This part closes the rear of a servo motor, carries the rear bearing and holds the brake. Datum: the housing's rear face, positive rearward; millimetres.

- Housing: 79 outside, 62.1 bore, four M3 threads on a 69 circle. The stator's end turns finish at -6 and need 2 of air.
- Bearing 15 x 32 x 9, from -0.5 to 8.5. It must float, pressed forward by a wave washer that needs 1.5 of room.
- Brake: seat at 13, centred by a 25.96 spigot 2 long, three M3 screws on a 50 circle. The encoder is mounted on the brake, so it must be central.
- Cover: 76 bore, 79 outside, butting at 6; two M3 screws enter radially at 9.5, on opposite sides.
- Motor leads pass through at radius 26. An M4 earth screw needs bare metal.
- Brake torque 3.2 N m; inside a dry casing; 900 a year.

Housing, bearing, brake and encoder all centre on this one disc, so I turn its diameters from 6061 bar and drill the rest on the mill. It stays bare for the earth screw.

The front spigot is 62.06 mm across and 4 mm long, which is as far as it can go and still leave the end turns 2 mm of air. The bearing slides in a 32 mm bore that runs to 10 mm, 1.5 mm past the bearing, and the wave washer works in that space. A 26 mm bore goes on to the back: it forms the washer's shoulder and centres the brake's spigot.

The rim is 79 mm like the housing, then steps to 75.9 mm at 6 mm, so the cover slides on and butts flush. This step is 7 mm long, enough for the two radial M3 threads. At 17 mm in all, the disc takes the brake's M3 threads 8 mm deep without breaking through. A 5 mm hole passes the leads.

The model, in CadQuery:

```python
"""Motor shield. z runs rearward from the motor's mounting flange, so the housing's rear face, the brief's datum, is at z = 102."""

import math
import cadquery as cq

EDGE = 0.5
SLIP = 0.04
BOND_GAP = 0.1
PITCH = {3: 0.5, 4: 0.7, 5: 0.8, 6: 1, 8: 1.25, 12: 1.75}
CLEAR = {3: 3.4, 4: 4.5, 5: 5.5, 6: 6.6, 8: 9}
EARTH_DEPTH = 6.3
MOTOR_D = 79
MOTOR_L = 102
SHIELD_PCD = 69
SHIELD_Z = (98, 108, 115)
COVER_BORE = 76
STATOR_D = 62
REAR_BEARING, REAR_BEARING_Z, REAR_WAVE = (15, 32, 9, 20.4), 101.5, (26.5, 31.4, 0.3, 1.5)  # 6002, floating; its wave washer's bore, diameter, strip and room
BRAKE_PCD = 50
BRAKE_SPIGOT = 26
LEAD_HOLE_D, LEAD_HOLE_R = 5, 26
MOTOR_EARTH_R, MOTOR_EARTH_ANGLE = 33.4, 110


def polar(radius, angle):
    return radius * math.cos(math.radians(angle)), radius * math.sin(math.radians(angle))


def circle_of(pcd, count, first=0):
    return [polar(pcd / 2, first + 360 * k / count) for k in range(count)]


def tap(part, plane, points, d, depth, spare=3):
    """A blind thread, with its core hole so many pitches deeper."""
    return (
        part.copyWorkplane(cq.Workplane(plane))
        .pushPoints(points).hole(d, depth)
        .pushPoints(points).hole(round(d - PITCH[d], 1), depth + spare * PITCH[d])
    )


SHIELD_SCREWS = circle_of(SHIELD_PCD, 4, 45)
BRAKE_SCREWS = circle_of(BRAKE_PCD, 3, 60)
COVER_SCREW_Z, COVER_SCREW_ANGLES = (SHIELD_Z[1] + SHIELD_Z[2]) / 2, (0, 180)
LEAD_HOLE, MOTOR_EARTH = (0, LEAD_HOLE_R), polar(MOTOR_EARTH_R, MOTOR_EARTH_ANGLE)


def radial(radius, angle, z):
    return cq.Plane(origin=(*polar(radius, angle), z), xDir=(0, 0, -1), normal=(*polar(1, angle), 0))


spigot, step, back = SHIELD_Z
spigot_r = (STATOR_D + BOND_GAP - SLIP) / 2
flange_r = MOTOR_D / 2
cover_r = (COVER_BORE - 0.1) / 2
bearing_r = REAR_BEARING[1] / 2
bearing_end = REAR_BEARING_Z + REAR_BEARING[2] + REAR_WAVE[3]
bore_r = BRAKE_SPIGOT / 2

# half of the section, with its outer corners chamfered
shield = (
    cq.Workplane("XZ")
    .polyline([
        (bearing_r + EDGE, spigot),
        (spigot_r - EDGE, spigot),
        (spigot_r, spigot + EDGE),
        (spigot_r, MOTOR_L),
        (flange_r - EDGE, MOTOR_L),
        (flange_r, MOTOR_L + EDGE),
        (flange_r, step - EDGE),
        (flange_r - EDGE, step),
        (cover_r, step),
        (cover_r, back - EDGE),
        (cover_r - EDGE, back),
        (bore_r + EDGE, back),
        (bore_r, back - EDGE),
        (bore_r, bearing_end + EDGE),
        (bore_r + EDGE, bearing_end),
        (bearing_r, bearing_end),
        (bearing_r, spigot + EDGE),
    ])
    .close()
    .revolve(360, (0, 0, 0), (0, 1, 0))
)

rear = cq.Plane(origin=(0, 0, back), xDir=(1, 0, 0), normal=(0, 0, 1))
shield = (
    shield.copyWorkplane(cq.Workplane(rear))
    .pushPoints(SHIELD_SCREWS).hole(CLEAR[3])
    .pushPoints([LEAD_HOLE]).hole(LEAD_HOLE_D)
)
shield = tap(shield, rear, BRAKE_SCREWS, 3, 8)
shield = tap(shield, rear, [MOTOR_EARTH], 4, EARTH_DEPTH)
for a in COVER_SCREW_ANGLES:
    shield = tap(shield, radial(COVER_BORE / 2, a, COVER_SCREW_Z), [(0, 0)], 3, 6)

result = shield
```
